This shaft is the shoulder axis of a desktop robot arm. It turns with the arm, and belt wheels turn freely on it.

Measure from the arm's middle, left positive. Two ball bearings of 12 mm bore sit at ±82.1 to ±87.1 mm and must keep the shaft from wandering. Gears bolted to the arm sit on it from ±68 to ±82 mm. The left gear's hub reaches in to 59.2 mm and has an M4 set screw at 63.6 mm. Between -67.8 and 30.8 mm, the wheels' needle rollers run straight on the shaft. A switch cam, 6 mm wide, sits from -88.5 to -94.5 mm, with an M3 set screw that faces the same way as the other.

At the motors' peak the belts pull 350 N at -58, 260 N at -39, and 145 N at each of ±7.5 and ±21.5 mm. Take them all in one direction. We need 150 a year.

Needle rollers without an inner ring need a hard, ground track, so I start from hardened ground shafting of 12 mm and leave its diameter alone. It only needs facing, grooving and two flats.

With every belt pulling the same way, the bending moment peaks at 31.9 N m near the middle. That gives 31,900 / 170 = 188 MPa, which this steel carries.

A circlip groove, 1.1 mm wide and 11.5 mm in diameter, lies 0.2 mm outside each bearing. The clips hold the shaft sideways, and the grooves lie beyond the bearings, where there is hardly any bending.

Two flats, 0.5 mm deep, face the same way. One is 9 mm long, under the gear's set screw, and makes the shaft turn with the arm. The other is 5 mm long, at the right end, and gives the cam its angle. The shaft ends flush with the cam at -94.5 mm, and 3 mm beyond the groove's inner edge on the left.

The part in CadQuery (millimetres):

```python
"""Shoulder shaft."""

import cadquery as cq

LEAD = 0.5  # lead-in chamfer
PLAY = 0.2  # end play of what turns on a shaft
SHAFT_D = 12
FLAT = 0.5  # depth of a flat for a set screw
CLIP_GROOVE = 11.5
CLIP_SLOT = 1.1
CHEEK_BEARING_FLANGE = (23, 1.1)
CAM_W = 6
CHEEK_Y = 82
CHEEK_T = 4
GEAR_W = 8
CAM_Y = 88.5  # where the shoulder's cam begins
UPPER_Y = 76
SIDES = (1, -1)
CHEEK_OUT = CHEEK_Y + CHEEK_T
BEARING_Y = CHEEK_OUT + CHEEK_BEARING_FLANGE[1]
CLIP_Y = BEARING_Y + PLAY


def clipped_shaft(z0, z1, groove, flats=()):
    """Runs in two flanged bearings, with a circlip against each."""
    shaft = (
        cq.Workplane("XY", origin=(0, 0, z0))
        .circle(SHAFT_D / 2)
        .extrude(z1 - z0)
        .faces("<Z or >Z")
        .edges()
        .chamfer(LEAD)
    )
    for s in SIDES:
        ring = (
            cq.Workplane("XY", origin=(0, 0, s * groove))
            .circle(SHAFT_D)
            .circle(CLIP_GROOVE / 2)
            .extrude(s * CLIP_SLOT)
        )
        shaft = shaft.cut(ring)
    for f0, f1 in flats:
        flat = cq.Workplane("XY", origin=(SHAFT_D / 2, 0, (f0 + f1) / 2)).box(2 * FLAT, SHAFT_D, f1 - f0)
        shaft = shaft.cut(flat)
    return shaft


hub = UPPER_Y - GEAR_W

result = clipped_shaft(-CAM_Y - CAM_W, CLIP_Y + 3, CLIP_Y, flats=[(-CAM_Y - CAM_W, -CAM_Y - 1), (hub - 9, hub)])
```
